Behind the smoked visor of a robot's face we need a layer that gives the eyes' pixels sharp square edges, hides everything else and holds the visor on. There is no room for screws or clips round the edge.

Datum: middle of the visor, x to the side, z up. The visor is an oval of 101.2 x 63, in a bezel with 0.1 of play; its lower edge is cut flat at z -31, which keeps the stub of its gate off the bezel. Behind lies a flat black plate of the same outline, with two opal films flush in it. Each eye is centred at x ±19.1 and has light cells 3.2 square at a pitch of 4.25, 5 wide and 8 high; the four corner cells must stay dark.

The visor has three holes at z 23.8: 12.4 across at x 0, 7.5 at x -15.7 and 5.8 at x 19. Camera and lamps look through them. The layer should be at most 0.4 thick. Dry rooms, 5,000 a year.

The layer must block light, hold the visor and be thin, so it is black PET film, 0.25 thick, with adhesive on both faces. It bonds the visor over most of its area, which needs no rim.

Each eye gets 36 windows, 3.75 square; the corners are simply not cut. The windows are larger than the 3.2 cells behind, because the opal film spreads the light and the mask should set the edge, not the cell. That leaves webs of 0.5 between pixels.

Those webs settle the process. They are too fine for a steel-rule die, so a laser cuts the film on its liner, which also keeps the webs in place until the film is stuck down.

Three round holes repeat the visor's. The outline is 0.2 smaller than the visor's oval all round, so that a slightly misplaced mask does not ride up on the bezel. At the visor's flat that oval alone would reach z -31.3, and a sticky edge would stand up to 0.3 out below visor and plate and gather dust. So the mask's lower edge is cut straight at z -30.8, which is 0.2 inside the flat too.

The model, in build123d:

```python
"""Pixel mask. Black film, adhesive on both faces: it holds the visor and gives the pixels their edges.

It is drawn flat: its y is the face's z, and its own z runs from the plate to the visor."""

import math
from build123d import *

VISOR_W = 101.2
VISOR_H = 63
VISOR_N = 2.9
PITCH, PIXEL, EYE_X, EYE_COLUMNS, EYE_ROWS = 4.25, 3.75, 19.1, 5, 8
GRID = [(PITCH * (i - (EYE_COLUMNS - 1) / 2), PITCH * (j - (EYE_ROWS - 1) / 2)) for i in range(EYE_COLUMNS) for j in range(EYE_ROWS)]
PIXELS = [(x, z) for x, z in GRID if (abs(x), abs(z)) != GRID[-1]]  # without the corners
RING_Z, CAMERA_RING, LAMP_X, LAMP_RING, LASER_X, LASER_RING = 23.8, 12.9, -15.7, 8, 19, 6.3
MASK_T, MASK_INSET = 0.25, 0.2
GATE_FLAT = -31  # the flat on the lower edge of visor and plate


def oval(w, h, y, fullness=(VISOR_N, VISOR_N), sag=0):
    """An oval outline at depth y, with its fullness above and below."""
    turns = [(math.cos(k * math.pi / 14), math.sin(k * math.pi / 14)) for k in range(28)]
    reach = [(abs(c) ** fullness[s < 0] + abs(s) ** fullness[s < 0]) ** (-1 / fullness[s < 0]) for c, s in turns]
    return Wire([Edge.make_spline([Vector(w / 2 * r * c, y, h / 2 * r * s - sag) for r, (c, s) in zip(reach, turns)], periodic=True, parameters=list(range(29)))])


RINGS = [(0, CAMERA_RING), (LAMP_X, LAMP_RING), (LASER_X, LASER_RING)]

with BuildPart() as mask:
    with BuildSketch():
        add(Face(Plane.XZ.to_local_coords(oval(VISOR_W - 2 * MASK_INSET, VISOR_H - 2 * MASK_INSET, 0))))
        with Locations(*[(s * EYE_X + x, z) for s in (-1, 1) for x, z in PIXELS]):
            Rectangle(PIXEL, PIXEL, mode=Mode.SUBTRACT)
        for x, d in RINGS:
            with Locations((x, RING_Z)):
                Circle(d / 2 - 0.25, mode=Mode.SUBTRACT)
        with Locations((0, GATE_FLAT + MASK_INSET)):
            Rectangle(VISOR_W, 1, align=(Align.CENTER, Align.MAX), mode=Mode.SUBTRACT)  # keeps the sticky edge inside the flat
    extrude(amount=MASK_T, dir=(0, 0, 1))

result = mask.part
```
